- The ground runner on one side of a spraying drone; two legs and a post stand on it.
- Datum: the skid's middle, measured along it.
- Clamps with 25 mm beds, each 50 mm long, sit at -65, 0 and +65 mm. An M4 bolt crosses the skid in each: level at 0, and leaning 15 degrees at ±65, square to the legs.
- A soft sleeve, 175 mm long, is pushed over each end.
- Worst landing: the drone's full weight on this skid alone, 202 N down at each leg, on uneven ground.
- Wet soil, chemicals; handled when the drone is lifted.
- 600 a year.

Uneven ground may touch only the skid's tips, so I size it as a beam held at its ends. It is 570 mm long, which puts each tip 220 mm beyond a leg: 202 N x 220 mm = 44 N m. A 25 x 1 tube has 435 mm³, so the stress is 102 MPa, against a yield of about 240 for 6061-T6.

The length follows from the clamps, which end at 90 mm, and the sleeves. Flush with the tips, these begin at 110 mm and leave 20 mm free for fitting.

The tube is sawn, and its three 4.2 mm holes are drilled in a jig that sets the two lean angles. They run nearly level, close to the line where vertical bending is nil. The ends are chamfered 0.3 mm inside and out, for hands and so that the sleeves slide on without being cut.

The model, in CadQuery:

```python
"""Skid."""

import cadquery as cq

LEG_D, LEG_WALL, LEG_SPLAY, LEG_Y = 25, 1, 15, 65
SKID_L = 570
SKID_EDGE = 0.3

SKID_HOLE_D = 4.2
SKID_HOLES = [(-LEG_Y, LEG_SPLAY), (0, 0), (LEG_Y, LEG_SPLAY)]  # y, lean


def make_skid():
    skid = (
        cq.Workplane("XZ")
        .circle(LEG_D / 2)
        .circle(LEG_D / 2 - LEG_WALL)
        .extrude(SKID_L / 2, both=True)
        .faces("<Y or >Y")
        .edges()
        .chamfer(SKID_EDGE)
    )
    for y, lean in SKID_HOLES:
        drill = (
            cq.Workplane("YZ", origin=(0, y, 0))
            .transformed(rotate=(-lean, 0, 0))
            .circle(SKID_HOLE_D / 2)
            .extrude(LEG_D, both=True)
        )
        skid = skid.cut(drill)
    return skid


result = make_skid()
```
